Two leads, each 1.2 mm over the insulation, leave a potted magnet through a hole in its round steel wall, and this part must shut that hole while liquid epoxy is poured behind it. The datum is the hole's axis where it meets the wall's outer face. The wall is 50 mm in outside diameter and 2.5 mm thick; the hole is 7 mm, countersunk at 90° to 8 mm. The leads run parallel to the axis, 2 mm either side of it, and their solder joints begin 3.1 mm inside the face. The part is threaded onto the leads first and pushed home along them. It may stand out 10 mm, and the magnet's mounting face lies 7.5 mm below the axis. In use it sees oil mist, about 85 °C and leads bent sideways; lead tension is held elsewhere. Yearly need: 20,000.

It has to seal on steel and on two wires at once and stand oil, so it is nitrile rubber, compression moulded. The plug is 7.4 mm across, 0.4 mm tight in the hole, and 2.5 mm long, so it ends flush with the wall's inside and short of the solder joints. A 0.5 mm chamfer starts it. Through the plug each bore is 1.1 mm, 0.1 mm tight on its lead; beyond that it widens to 1.3 mm so that the sleeve slides on more easily.

A 9.5 mm collar, 1.5 mm thick, stops the push and stays 2.75 mm clear of the mounting face. It is flat on a round wall, so it stands off by up to 0.46 mm at the sides; the plug does the sealing. Two 3 mm tails reach 8 mm out and spread each lead's bend. The mould parts at the collar's seat, which keeps flash off the plug.

CAD program (CadQuery, mm):

```python
"""Exit sleeve."""

import cadquery as cq

pot_d = 50
rim_bore = 45
terminal_x = 2  # either side of the lead hole's axis
plug_d = 7.4  # as moulded; the lead hole squeezes it by 0.4
plug_length = (pot_d - rim_bore) / 2
plug_lead_in = 0.5
collar_d = 9.5  # stops on the pot's wall
collar_t = 1.5
sleeve_d = 3  # each tail, at its root
sleeve_draft = 0.5
exit_sleeve_out = 8  # length outside the pot
throat_d = 1.1  # in the plug: 0.1 tight on the lead
exit_sleeve_bore = 1.3  # in collar and tails
sleeve_lead_in = 0.3
sides = (-terminal_x, terminal_x)


def make_exit_sleeve():
    """Along z; z = 0 is the collar's seat on the pot."""
    throat, bore = throat_d / 2, exit_sleeve_bore / 2
    # Plug and collar
    plug = (
        cq.Workplane("XY")
        .circle(plug_d / 2)
        .extrude(-plug_length)
        .faces("<Z").edges().chamfer(plug_lead_in)
    )
    collar = (
        cq.Workplane("XY")
        .circle(collar_d / 2)
        .extrude(collar_t)
        .faces(">Z").edges().fillet(collar_t / 3)
    )
    # Tails
    tails = (
        cq.Workplane("XY", origin=(0, 0, collar_t))
        .pushPoints([(x, 0) for x in sides])
        .circle(sleeve_d / 2)
        .extrude(exit_sleeve_out - collar_t, taper=sleeve_draft)
    )
    sleeve = plug.union(collar).union(tails)
    # Bores: a funnel at the tail's end, the loose part, a cone, and the throat that seals
    lead_bore = (
        cq.Workplane("XZ")
        .polyline([(0, -plug_length), (throat, -plug_length), (throat, 0), (bore, collar_t),
                   (bore, exit_sleeve_out - sleeve_lead_in), (bore + sleeve_lead_in, exit_sleeve_out),
                   (0, exit_sleeve_out)])
        .close()
        .revolve(360, (0, 0, 0), (0, 1, 0))
    )
    for x in sides:
        sleeve = sleeve.cut(lead_bore.translate((x, 0, 0)))
    return sleeve


result = make_exit_sleeve()
```
